A survey arm's wrist rolls ±150°, and its cable trunk crosses that joint outside, in a U that rolls round a collar. The lower leg has its trough already. Design the upper one, which turns with the wrist cage. Two a year.

Datum: the roll axis and the cage's underside, heights downward; angles in the cage, anticlockwise seen from above, with 180° at the back. The trunk is 7.5 mm thick and lies 55 mm from the axis, 6 mm down. It is tied at 85°, and the U begins between 96° and 246°, by the roll; its bend reaches 23° further.

Inside, the fixed collar is 96 mm across and comes up to 3 mm below the cage. Part of its rim carries a ledge 116 mm across, its top 10 mm down, which closes the trough from below where the U never comes. One of the cage's side frames has its outer face 43 mm from the axis at 180°, with M3 threads 8 mm above the underside, 18 mm to either side. The trunk must not chafe or drop out.

The upper leg hangs under the cage, so this trough is upside down: a roof with a lip outside, swept from 80° to 252° to cover the trunk's fixed point and the leg as far as the U begins.

The roof is 2 mm thick and lies flat under the cage, 1 mm above the collar. The lip is also 2 mm thick, with its inner face 59 mm from the axis. The trunk thus has 11 mm between collar and lip. The lip reaches 10.5 mm down, just past the top of the ledge and 1 mm outside it. Where the ledge is, trough and ledge close round the trunk with 8 mm of height.

At 85° the trunk snaps into a saddle, which must hold it; from there the rest is free to roll. The snap alone wouldn't keep the trunk from sliding lengthwise: the bore is 7.6 mm, 0.1 mm more than the trunk. There is no room for a tie, which takes about 1 mm, as the ledge passes 0.25 mm under the trunk. A tighter bore would press the trunk out below, on to the ledge. So the trunk is glued into the saddle with silicone adhesive, which does the tie's work: on 100 mm² of braid even 0.2 MPa holds 20 N, and the loop weighs under 1 N. To change the trunk, the silicone is cut.

The saddle's rims and the trough's two ends are rounded by 0.8 mm. Left sharp, they would chafe the braid where the trunk bends against them.

Two ears rise from the roof to the side frame and take one M3 screw each. A swept lip with ears and a saddle would need several set-ups to mill, so it is printed in one piece in PA12 powder, which is also smooth enough for the braid.

The part in FreeCAD (millimetres):

```python
"""Loop trough, the upper one. z points up from the elbow's axis, so the cage's underside is at z = 115; x points to 0° and y to 90°. Two ears hang it on the cage's side frame at 180°."""

import math
import FreeCAD as App
import Part
from FreeCAD import Vector

FOREARM = 275
O, X, Y, Z = Vector(0, 0, 0), Vector(1, 0, 0), Vector(0, 1, 0), Vector(0, 0, 1)
CLEARANCE = {3: 3.4}  # ISO 273 medium

CORES = (1.27, 1.09, 0.94, 0.81, 1.6)  # over thin ETFE walls: AWG 20, 22, 24 and 26, and a screened pair


def bundle(*counts, braid=0.4):
    """The diameter that these cores take at 75 % fill, to the next half millimetre."""
    return math.ceil(2 * (math.sqrt(sum(n * d * d for n, d in zip(counts, CORES)) / 0.75) + 2 * braid)) / 2


TRUNK = {"elbow": bundle(0, 4, 12, 1, 6)}


def outline(corners):
    """The face inside corners (x, y, radius), given anticlockwise."""
    points = [Vector(x, y, 0) for x, y, _ in corners]
    edges, stops = [], []
    for a, b, c, (_, _, r) in zip(points[-1:] + points, points, points[1:] + points[:1], corners):
        if not r:
            stops.append((b, None, b))
            continue
        back, on = (a - b).normalize(), (c - b).normalize()
        half = back.getAngle(on) / 2
        inward = (back + on).normalize()
        middle = b + inward * (r / math.sin(half) - r)
        reach = r / math.tan(half)
        stops.append((b + back * reach, middle, b + on * reach))
    for (before, middle, after), (following, _, _) in zip(stops, stops[1:] + stops[:1]):
        if middle is not None:
            edges.append(Part.Arc(before, middle, after).toShape())
        edges.append(Part.LineSegment(after, following).toShape())
    return Part.Face(Part.Wire(edges))


COLLAR_D = 100  # the collar's body; its rim inside the trough is 96
LOOP_R, LOOP_LEGS, LOOP_ROOM, TROUGH_WALL = 55, (64, 109), 4, 2  # radius, heights of the legs, from a leg's axis to its trough
LOOP_ANCHOR = 85  # where the trunk is glued into its saddle, with silicone adhesive
TROUGH_ARC = (80, 252)
TRUNK_ROUND = 0.8  # on the saddle's rims and the trough's ends, where the trunk bends against them
CAGE_HALF = 38
SIDE_FRAME = 5
GRIP = 4
TROUGH_BOLTS = [Vector(-CAGE_HALF - SIDE_FRAME - GRIP, y, FOREARM - 152) for y in (-18, 18)]  # into the side frame at 180°; the wrist's bend axis lies FOREARM above the elbow's


def saddle(place, foot, d):
    """A cable snaps into it: the place's z runs along the cable, and its x away from the roof."""
    hole = (d + 0.1) / 2
    # a ring with rounded rims, cut to the saddle's outline
    section = outline([(hole, -4, TRUNK_ROUND), (2 * d, -4, 0), (2 * d, 4, 0), (hole, 4, TRUNK_ROUND)])
    ring = section.rotated(O, X, 90).revolve(O, Z, 360)
    u0, u1, v = -foot, d / 3, d / 2 + 2
    block = outline([(u0, -v, 0.8), (u1, -v, 0.8), (u1, v, 0.8), (u0, v, 0.8)])
    block = block.translated(Vector(0, 0, -5)).extrude(Vector(0, 0, 10))
    return ring.common(block).removeSplitter().transformed(place.toMatrix())


def loop_trough(leg, inner):
    """Round one leg of the loop, with a lip outside; it opens downwards."""
    (start, end), lip = TROUGH_ARC, LOOP_R + LOOP_ROOM
    floor, back, edge = leg + LOOP_ROOM, leg + LOOP_ROOM + TROUGH_WALL, leg - LOOP_ROOM - 0.5
    section = outline([(inner, floor, 0), (lip, floor, 3), (lip, edge, 0.9), (lip + TROUGH_WALL, edge, 0.9), (lip + TROUGH_WALL, back, 3), (inner, back, 0)])
    body = section.rotated(O, X, 90).rotated(O, Z, start).revolve(O, Z, end - start)
    # the short edges are those of the two ends; the one beside the collar stays sharp
    ends = [e for e in body.Edges if e.Length < 20 and math.hypot(e.CenterOfMass.x, e.CenterOfMass.y) > inner + 0.1]
    body = body.makeFillet(TRUNK_ROUND, ends)
    # z runs along the cable, anticlockwise, and x points down
    place = App.Placement(O, App.Rotation(Z, LOOP_ANCHOR)) * App.Placement(Vector(LOOP_R, 0, leg), App.Rotation(-Z, -X, Y, "ZXY"))
    return body.fuse(saddle(place, LOOP_ROOM + 1, TRUNK["elbow"])).removeSplitter()


roof = LOOP_LEGS[1] + LOOP_ROOM + TROUGH_WALL
trough = loop_trough(LOOP_LEGS[1], COLLAR_D / 2 - 1)
for ear in TROUGH_BOLTS:
    plate = outline([(ear.y - 7, roof, 0), (ear.y + 7, roof, 0), (ear.y + 4.5, ear.z + 4.5, 4), (ear.y - 4.5, ear.z + 4.5, 4)])
    plate = plate.rotated(O, Vector(1, 1, 1), 120).translated(Vector(ear.x, 0, 0)).extrude(Vector(GRIP, 0, 0))
    trough = trough.fuse(plate).removeSplitter()
    foot = Part.makeBox(GRIP + 4, 14, 4, Vector(ear.x - 4, ear.y - 7, roof - 1))
    trough = trough.fuse(foot).removeSplitter()
for ear in TROUGH_BOLTS:
    trough = trough.cut(Part.makeCylinder(CLEARANCE[3] / 2, GRIP, ear, X))

result = trough.removeSplitter()
Part.show(result)
```
